To take the play out of a gear, a spring has to press a loose gear half against its shaft with 5 N m. It works round a 56.8 mm shaft, inside a 71 mm bore, in a space 8.1 mm long. Seen along the shaft, it pushes on two faces that look away from each other: a fixed key's at -3 degrees and the gear half's dog at +19.5 degrees, and it squeezes them together. They move only by the play of the teeth. It runs in oil, and 3,000 are needed a year.

At the tips, about 30 mm from the axis, 5 N m is a force of 167 N. An open hoop of flat spring steel gives it within the short space: 3.2 mm deep, 8 mm wide, on a mean radius of 31 mm. The greatest bending is opposite the gap, 167 N x 61 mm = 10.2 N m, and with a section modulus of 8 x 3.2² / 6 = 13.7 mm³ that is about 750 MPa, which calls for hardened spring steel.

The strip is rolled tighter than it sits and spread by about 20 degrees when fitted, so tooth play hardly changes its force. For 167 N the tips must be spread by 9.2 x 167 N x (31 mm)³ / (206,000 MPa x 21.8 mm⁴) = 10.2 mm. The 20 degrees are 10.5 mm, so the spring gives about 5.1 N m, at 770 MPa. A strip 3 mm deep would be too soft: it needs 12.3 mm, and the whole gap is 11.7 mm, so even rolled shut it gives only 4.7 N m, 5% too little. The hoop's centre lies 1.0 mm off the shaft's. Only the tips then touch the shaft, and the back stands 2.0 mm clear; a hoop that wrapped on the shaft could not bend freely. Outside, it stays 1.9 mm inside the bore.

The model, in CadQuery:

```python
"""C spring. As fitted, spread between the dog and the key.

z runs along the shaft from the centre of the robot's wrist; the spring's space begins at z = 54.9. x points through the middle of the key.
"""

import math
import cadquery as cq

J6_SCISSOR = dict(wide=3.8, land=56.8, dog=(3.25, 19.5), key=3, strip=(3.2, 8), radius=31, play=0.1)
WRIST = dict(gear=(44, 54))


def polar(radius, angle):
    return radius * math.cos(math.radians(angle)), radius * math.sin(math.radians(angle))


def c_spring_arc():
    """Its centre, and the angles of its ends. Only its tips rest on the shaft, at the dog and the key; the rest stands off, free to bend."""
    s = J6_SCISSOR
    dog, key = s["dog"][1], -math.degrees(s["key"] / s["land"])
    gap, (along, aside) = (dog + key) / 2, polar((s["land"] + s["strip"][0]) / 2, (dog - key) / 2)
    half = math.degrees(math.asin(aside / s["radius"]))
    return (*polar(along - polar(s["radius"], half)[0], gap), 0), (gap + half, gap - half + 360)


J6_FACE = (WRIST["gear"][0], WRIST["gear"][0] + 7)
J6_HALF_FOOT = J6_FACE[1] + J6_SCISSOR["play"]
C_SPRING_FOOT = J6_HALF_FOOT + J6_SCISSOR["wide"]
C_SPRING_CENTRE, C_SPRING_ENDS = c_spring_arc()

(deep, wide), (start, end) = J6_SCISSOR["strip"], C_SPRING_ENDS
end_plane = cq.Plane(origin=C_SPRING_CENTRE, xDir=(*polar(1, start), 0), normal=(*polar(1, start - 90), 0))
spring = (
    cq.Workplane(end_plane)
    .moveTo(J6_SCISSOR["radius"], C_SPRING_FOOT + wide / 2)
    .rect(deep, wide)
    .revolve(end - start, (0, 0, 0), (0, 1, 0))
)

result = spring
```
